An outdoor camera head has its tilt drive in a housing of two halves, parted on the upright plane through the pan axis; 100 halves are needed a year. Measured from that plane and the tilt axis, each half holds a bearing 25 x 37 x 7 from 58 mm out and a seal 25 x 32 x 4 beyond it. The camera and lamp pods begin at 82 mm, the inner edges of their hoods at 77.5 mm. The foot stands on a 145 mm turntable, 91 mm below the axis, with M4 screws at 42 out and 42 either side, and, under one half only, two 3 mm dowels at 52 out and 34 either side; dowels in the seam place the other half. The drive and a circuit board of 65 mm radius, cut flat 38 mm above and below the axis, mount on points 28 mm out, 56 before and behind the axis, 16 above and below. Ring dowels 6 mm across and 8 mm long place the drive on its two points. A 6 mm pin on the shaft, 52 mm out and reaching to radius 38, must be stopped at 93° either way, against 8 N m.

Lugs, stops, bearing boss and a closed skin in one piece call for a casting. At 100 a year a sand pattern pays and a steel die does not. I make both halves alike: turned half round, the clear screw holes of one meet the tapped holes of the other, so one pattern is enough.

The barrel has a radius of 73.5 mm, which clears the board inside a 4.5 mm wall, and 1° of draft from the seam. It ends at 75 mm, leaving 7 mm to the pods and 2.5 mm to their hoods. The neck matches the turntable at 72.5 mm radius.

The ribs round the seam screws, the lugs, webs, stops and foot pads run up to 70 mm deep along the draw, and with straight sides they would tear the sand. So they have 1° too, growing thicker away from the seam; a lug grows from 11 mm at its tip to 12.5 mm at its root. At 28 mm out the seam ribs still pass the board's flat edges by 0.7 mm.

A356 casts well in such walls and machines cleanly. The seam, foot, lugs and seats are milled; the bearing's bore is 36.98 mm for a light press. Ribs 7 mm thick at their tips catch the stop pin; their sloping faces are set to meet it at 93°. Screws sit in open pockets, and a 1 mm chamfer turns the seam into a neat V.

The model, in CadQuery:

```python
"""Housing half."""

import math
import cadquery as cq


def sin(degrees):
    return math.sin(math.radians(degrees))


def cos(degrees):
    return math.cos(math.radians(degrees))


def tan(degrees):
    return math.tan(math.radians(degrees))


def polar(radius, degrees):
    return radius * cos(degrees), radius * sin(degrees)


def corners(x, y):
    return [(-x, -y), (x, -y), (-x, y), (x, y)]


CLEAR = {3: 3.4, 4: 4.5, 5: 5.5, 6: 6.6, 8: 8.5, 10: 10.5}
B6805 = (25, 37, 7)
RING_GRIP = 0.02  # an N7 seat is so much smaller than its outer ring
DOWEL_SLOT = (3.8, 3.02)  # for a dowel of 3 that only clocks its piece; it points at the dowel or pilot that locates
NECK_L = 91
BARREL_R, BARREL_L, NECK_R, CAST_WALL, END_WALL, BARREL_DRAFT = 73.5, 75, 72.5, 4.5, 5, 1
SEAM_SCREWS = [polar(67.5, 45), (67, -56)]  # y, z; the same again at -y
SEAM_DOWEL, SEAM_T, SEAM_EDGE, POCKET_W, RIB_R = polar(62, 45), 10, 1, 9, 8.5  # the chamfers of both halves make a V along the seam
TILT_BEARING_X, TILT_BOSS_D, TILT_SEAL, TILT_LIP_D = 58, 50, (25, 32, 4), 26
LUGS, LUG_X, LUG_D, LUG_TAP_L, RING_DOWEL = corners(56, 16), 28, 11, 15, (4.2, 6, 8)  # y, z
TILT_STOP = 93
STOP_PIN = (6, 30)
STOP_PIN_X = 52
STOP_PIN_R = 38
STOP_RIB = (47, 7, 29, 40)
PAD_SCREWS, PAD_DOWEL, PAD_FROM, PAD_H, PAD_SLOT_DEEP = corners(42, 42), (52, 34), (34, 28), 9, 6.5


def plate_outline(*points):
    """A flat outline of (x, y), anticlockwise; a third number rounds that corner."""
    face = cq.Face.makeFromWires(cq.Wire.makePolygon([cq.Vector(*p[:2]) for p in points], close=True))
    for x, y, *size in points:
        if size:
            corner = min(face.Vertices(), key=lambda v: (v.Center() - cq.Vector(x, y)).Length)
            face = face.fillet2D(size[0], [corner])
    return face


def blind_hole(d, depth, origin):
    """A drilled hole from its origin along +x, with the drill's point."""
    return (
        cq.Workplane("XY", origin=origin)
        .polyline([(0, 0), (depth + d / 2 / tan(70), 0), (depth, d / 2), (0, d / 2)])
        .close()
        .revolve(360, (0, 0, 0), (1, 0, 0))
    )


def neck(r, top, bottom, past=0.0):
    """The half cylinder along z, which runs past the seam."""
    side = math.sqrt(r**2 - past**2)
    return (
        cq.Workplane("XY", origin=(0, 0, top))
        .moveTo(-past, -side)
        .threePointArc((r, 0), (-past, side))
        .close()
        .extrude(bottom - top)
    )


FOOT_DOWELS = [(-PAD_DOWEL[0], s * PAD_DOWEL[1]) for s in (-1, 1)]
SEAM_HOLES = [(s * y, z) for s in (-1, 1) for y, z in SEAM_SCREWS]  # at -y clear, at +y tapped
STOP_RIB_Y = -(STOP_PIN_R - 0.08 * STOP_PIN[0]) * sin(TILT_STOP - 90) - STOP_PIN[0] / 2 * cos(TILT_STOP - 90)  # the face that the stop pin meets
RING_DOWEL_DEEP = RING_DOWEL[2] / 2 + 1
FOOT_HOLE, FOOT_SLOT = [(-x, y, -NECK_L) for x, y in FOOT_DOWELS]


def housing_skin():
    """Outside of a housing half: barrel along x and neck along z, less the screw pockets."""
    outline = plate_outline((0, 0), (BARREL_L, 0), (BARREL_L, BARREL_R - BARREL_L * tan(BARREL_DRAFT), 2), (0, BARREL_R))
    skin = cq.Workplane("XY").add(outline).revolve(360, (0, 0, 0), (1, 0, 0))
    skin = skin.union(neck(NECK_R, 0, -NECK_L))
    deep = BARREL_L + 1 - SEAM_T
    wide = POCKET_W + 2 * deep * tan(BARREL_DRAFT)
    for y, z in SEAM_HOLES:
        out = (0, y, max(z, 0))
        pocket = (
            cq.Workplane(cq.Plane((SEAM_T, y, z), out, (1, 0, 0)))
            .center(10, 0)
            .slot2D(20 + POCKET_W, POCKET_W)
            .workplane(offset=deep)
            .slot2D(20 + wide, wide)
            .loft()
        )
        skin = skin.cut(pocket)
    return skin


def housing_room(past=1.0):
    """The hollow of a housing half, which runs past its two open faces. All that stands in it thickens away from the seam."""
    inner, end, lean = BARREL_R - CAST_WALL, BARREL_L - END_WALL, tan(BARREL_DRAFT)
    outline = plate_outline(
        (-past, 0),
        (TILT_BEARING_X, 0),
        (TILT_BEARING_X, TILT_BOSS_D / 2),
        (end, TILT_BOSS_D / 2 + 0.5, 3),
        (end, inner - end * tan(BARREL_DRAFT), 4),
        (-past, inner),
    )
    room = cq.Workplane("XY").add(outline).revolve(360, (0, 0, 0), (1, 0, 0))
    room = room.union(neck(NECK_R - CAST_WALL, -TILT_BOSS_D / 2 - 5, -NECK_L - past, past))
    for y, z in SEAM_HOLES:
        room = room.cut(
            cq.Workplane(obj=cq.Solid.makeCone(RIB_R - past * lean, RIB_R + BARREL_L * lean, BARREL_L + past, cq.Vector(-past, y, z), cq.Vector(1, 0, 0)))
        )
    for y, z in LUGS:
        room = room.cut(
            cq.Workplane(obj=cq.Solid.makeCone(LUG_D / 2, LUG_D / 2 + BARREL_L * lean, BARREL_L, cq.Vector(LUG_X, y, z), cq.Vector(1, 0, 0)))
        )
    start, thick, near, far = STOP_RIB
    stop_y = STOP_RIB_Y - thick / 2 - (STOP_PIN_X - start) * lean  # the sloping face passes STOP_RIB_Y at the pin
    blocks = [(LUG_X + 5, y * 1.15, z, 16, CAST_WALL + 1) for y, z in LUGS]  # webs from the lugs to the wall
    blocks += [(PAD_FROM[0], s * (PAD_FROM[1] + 20), -NECK_L, 40, 2 * PAD_H) for s in (-1, 1)]  # foot pads, which the foot cuts in half
    blocks += [(start, stop_y, s * (near + far) / 2, thick, far - near) for s in (-1, 1)]  # the tilt's end stops
    for x, y, z, wide, high in blocks:
        block = (
            cq.Workplane("YZ", origin=(x, y, z))
            .rect(wide, high)
            .workplane(offset=BARREL_L)
            .rect(wide + 2 * BARREL_L * lean, high + 2 * BARREL_L * lean)
            .loft()
        )
        room = room.cut(block)
    return room


TILT_SEATS = [(B6805[1] - RING_GRIP, TILT_BEARING_X + B6805[2]), (TILT_SEAL[1], BARREL_L - END_WALL), (TILT_LIP_D, BARREL_L)]  # bore, x of its floor

half = (
    housing_skin()
    .faces("<X")
    .edges()
    .filter(lambda edge: edge.Center().z > 1 - NECK_L)
    .chamfer(SEAM_EDGE)
)
half = half.cut(housing_room())

for d, floor in TILT_SEATS:
    half = half.cut(cq.Workplane("YZ").circle(d / 2).extrude(floor))
half = half.cut(
    cq.Workplane(obj=cq.Solid.makeCone(TILT_SEATS[0][0] / 2 + 0.5, TILT_SEATS[0][0] / 2, 0.5, cq.Vector(TILT_BEARING_X, 0, 0), cq.Vector(1, 0, 0)))
)

for y, z in SEAM_HOLES:
    half = half.cut(cq.Workplane("YZ", origin=(0, y, z)).circle((CLEAR[4] if y < 0 else 4) / 2).extrude(SEAM_T))
for s in (-1, 1):
    half = half.cut(blind_hole(3, 6.5, (0, s * SEAM_DOWEL[0], SEAM_DOWEL[1])))

for y, z in LUGS:
    half = half.cut(blind_hole(4, LUG_TAP_L, (LUG_X, y, z)))
    if y < 0:
        half = half.cut(cq.Workplane("YZ", origin=(LUG_X, y, z)).circle(RING_DOWEL[1] / 2).extrude(RING_DOWEL_DEEP))

half = half.cut(cq.Workplane("XY", origin=FOOT_HOLE).circle(3 / 2).extrude(PAD_H + 1))  # through the pad, whose top rises with its draft
half = half.cut(cq.Workplane("XY", origin=FOOT_SLOT).slot2D(*DOWEL_SLOT, 90).extrude(PAD_SLOT_DEEP))
half = half.cut(
    cq.Workplane("XY", origin=(0, 0, -NECK_L))
    .pushPoints([(x, y) for x, y in PAD_SCREWS if x > 0])
    .circle(4 / 2)
    .extrude(PAD_H + 1)
)

result = half
```
